We need the power key for a laboratory instrument, 1,000 a year. A finger presses it on a sloping white front, where it should be easy to see and feel.

Take the top of the switch's stem as zero, with z up. The stem is 3.5 mm across, moves straight down 0.3 mm and needs 2.5 N; its own dome returns it. Nothing else may load it at rest.

The key moves in a vertical opening in the case, 17.4 x 14.4 mm with 3.2 mm corners, widening upward by 0.5° a side. The opening's lower edge is at z 3.6. The case's outer face crosses the key's axis at z 11.7 and rises 14° toward the rear. The key must not come out through the opening.

Below the case, two bosses leave 27 mm of width. The switch body's top is at z -1.5. The front is wiped with ethanol.

The key has to pass a 2.5 N press to a stem with only 0.3 mm of travel, and never press by itself. I mould it in orange ABS, as a hollow cap with 1.5 mm walls.

The cap is 17 x 14 mm, which leaves 0.2 mm a side in the opening. Its sides taper 0.6° for the mould, so the gap only grows toward the top. The top slopes 14° with the case and stands 1.5 mm proud, with 0.8 mm rounded edges.

A flange of 20 x 17 mm catches 1.3 mm under each side of the opening and keeps the key in. Its upper face is at z 3, so 0.6 mm stays free above it and moulding tolerances can't hold the switch down.

A central pin reaches down to the switch. Its tip is 2.6 mm across. The key can shift 0.2 mm sideways, and the tip still lands on the 3.5 mm stem. The pin's flat top ends inside the sloping top wall, 0.4 mm above the ceiling at its rear edge. A pin 0.5 mm shorter would stop 0.1 mm short of the ceiling there, and the mould can't release that sliver.

CAD program (CadQuery, mm):

```python
"""Power key. Z = 0 is the flange's upper face, 3 mm above the top of the switch's stem."""

from math import cos, radians, sin, tan
import cadquery as cq

DRAFT = 1
DEPTH = 370
DESK_FRONT, DESK_TILT = 39, 14
KEY_Y = -166
KEY = (17, 14)
KEY_SEAT = 35
KEY_BOARD_Z = 27
SWITCH_H = 5


def slope(angle):
    return tan(radians(angle))


def peg(d, root, tip):
    """A drafted boss or core, d across at its tip."""
    radii = (d / 2 + abs(tip - root) * slope(DRAFT), d / 2)
    r1, r2 = radii if tip > root else radii[::-1]
    return cq.Workplane(obj=cq.Solid.makeCone(r1, r2, abs(tip - root), cq.Vector(0, 0, min(root, tip))))


def pad(w, h, r, z0, z1, taper=0):
    """A rounded rectangle, extruded from z0 to z1."""
    outline = cq.Sketch().rect(w, h).vertices().fillet(r)
    return cq.Workplane("XY", origin=(0, 0, z0)).placeSketch(outline).extrude(z1 - z0, taper=taper)


# The case's sloping outer face, where it crosses the middle of the key
DESK = cq.Plane(
    origin=(0, 0, DESK_FRONT + (KEY_Y + DEPTH / 2) * slope(DESK_TILT) - KEY_SEAT),
    xDir=(1, 0, 0),
    normal=(0, -sin(radians(DESK_TILT)), cos(radians(DESK_TILT))),
)


def key_body(inset):
    above = cq.Workplane(DESK).workplane(offset=1.5 - inset).rect(60, 60).extrude(30)
    return (
        pad(KEY[0] - 2 * inset, KEY[1] - 2 * inset, 3 - inset, -2 - inset, 20, taper=0.6)
        .cut(above)
        .faces(">Z")
        .edges()
        .fillet(0.8)
    )


KEY_STEM = KEY_BOARD_Z + SWITCH_H - KEY_SEAT

result = (
    key_body(0)
    .union(pad(KEY[0] + 3, KEY[1] + 3, 4, -2, 0))
    .cut(key_body(1.5))
    .union(peg(2.6, 9.5, KEY_STEM))  # its root ends inside the sloping top wall
)
```
